A servo motor's stator is a ring of twelve separate teeth, each a glued pack of identical sheets, 23.8 mm long. Design the sheet. Radii and diameters are from the motor's axis.

- Rotor: 30.4 mm across, with a running gap of 0.4 mm; the field alternates at 400 Hz.
- Coil: fifteen layers of 0.46 mm wire, four wires deep near the rotor and eight at the outside, on a 0.2 mm liner. It is wound before the ring is closed.
- Neighbouring teeth must line up with each other when the ring is closed.
- Frame: aluminium, 55 mm bore, fitted hot. It must still grip after an 80 K rise, when it has grown 0.05 mm more than the ring.
- A 2.5 mm dowel, centred at radius 27.25 mm, clocks one tooth to the frame. End insulators hook into the same place on every tooth.
- Needed: 16.3 million a year.

Sixteen million a year means a progressive die, and 400 Hz means thin sheet: M270-35A, 0.35 mm, with an insulating phosphate coat.

The outside is 55.09 mm across, so 0.04 mm of grip is left when hot. The bore is 31.2 mm for the running gap. The tooth is 4.4 mm wide with parallel sides, so the slot widens outward as the coil does. The slot floor lies 24 mm from the axis, enough for fifteen layers and the liner. The yoke is 2.7 mm deep at the joints, more than half the tooth's width, so it carries half the tooth's flux without being the narrowest place. The shoes leave a 1.6 mm slot mouth, which no wire has to pass.

A round tongue of 0.6 mm radius on one side enters a groove with 0.02 mm of play on the next tooth's sheet. A dovetail in the back, 3 mm wide at its floor and 2.55 mm at the rim, holds the dowel and the insulators' lugs.

CAD program (build123d, mm):

```python
"""Stator lamination. One tooth, along x, with its share of the yoke: a tongue at one side, a groove at the other and a dovetail in its back."""

import math
from build123d import *

SLOTS = 12
SHEET = 0.35
STATOR_D, STATOR_BORE, SHRINK_FIT = 55, 31.2, 0.09  # the frame grows 0.05 more than the stator in 80 K
TOOTH, SLOT_MOUTH, SHOE_R, TOOTH_NECK, SLOT_FLOOR, SLOT_R = 4.4, 1.6, 16.2, 16.65, 24, 0.4
TONGUE_AT, TONGUE_R, TONGUE_PLAY = 26.2, 0.6, 0.02
DOVETAIL_AT, DOVETAIL_FLOOR, DOVETAIL_NECK = 26, 3, 2.55  # behind the tooth, where the yoke carries least flux


def polar(r, angle):
    return r * math.cos(math.radians(angle)), r * math.sin(math.radians(angle))


def slot_corners():
    """One side of the slot that lies about the x axis, from its mouth to the middle of its floor."""
    half = 180 / SLOTS
    on_tooth = lambda u: tuple(Vector(u, -TOOTH / 2).rotate(Axis.Z, half))[:2]
    return [(STATOR_BORE / 2 - 1, SLOT_MOUTH / 2), (SHOE_R, SLOT_MOUTH / 2), on_tooth(TOOTH_NECK), on_tooth(SLOT_FLOOR),
            (SLOT_FLOOR / math.cos(math.radians(half)), 0)]


def slot_outline():
    side = slot_corners()
    with BuildSketch() as slot:
        Polygon(*[(x, -y) for x, y in side[:-1]], *reversed(side), align=None)
        fillet(slot.vertices().filter_by(lambda v: v.X > STATOR_BORE / 2), SLOT_R)
    return slot.sketch


def dovetail(play=0.0):
    floor, neck, rim = DOVETAIL_FLOOR / 2 - play, DOVETAIL_NECK / 2 - play, STATOR_D / 2 + SHRINK_FIT
    with BuildSketch() as groove:
        Polygon((DOVETAIL_AT + play, -floor), (rim, -neck), (rim, neck), (DOVETAIL_AT + play, floor), align=None)
        fillet(groove.vertices().group_by(Axis.X)[0], 0.3)
    return groove.sketch


half = 180 / SLOTS
with BuildPart() as part:
    with BuildSketch():
        Circle((STATOR_D + SHRINK_FIT) / 2)
        Circle(STATOR_BORE / 2, mode=Mode.SUBTRACT)
        Polygon((0, 0), polar(STATOR_D, -half), polar(STATOR_D, half), align=None, mode=Mode.INTERSECT)
        with Locations(Rot(0, 0, -half), Rot(0, 0, half)):
            add(slot_outline(), mode=Mode.SUBTRACT)
        with Locations(polar(TONGUE_AT, half)):
            Circle(TONGUE_R)
        with Locations(polar(TONGUE_AT, -half)):
            Circle(TONGUE_R + TONGUE_PLAY, mode=Mode.SUBTRACT)
        add(dovetail(), mode=Mode.SUBTRACT)
    extrude(amount=SHEET)

result = part.part
```
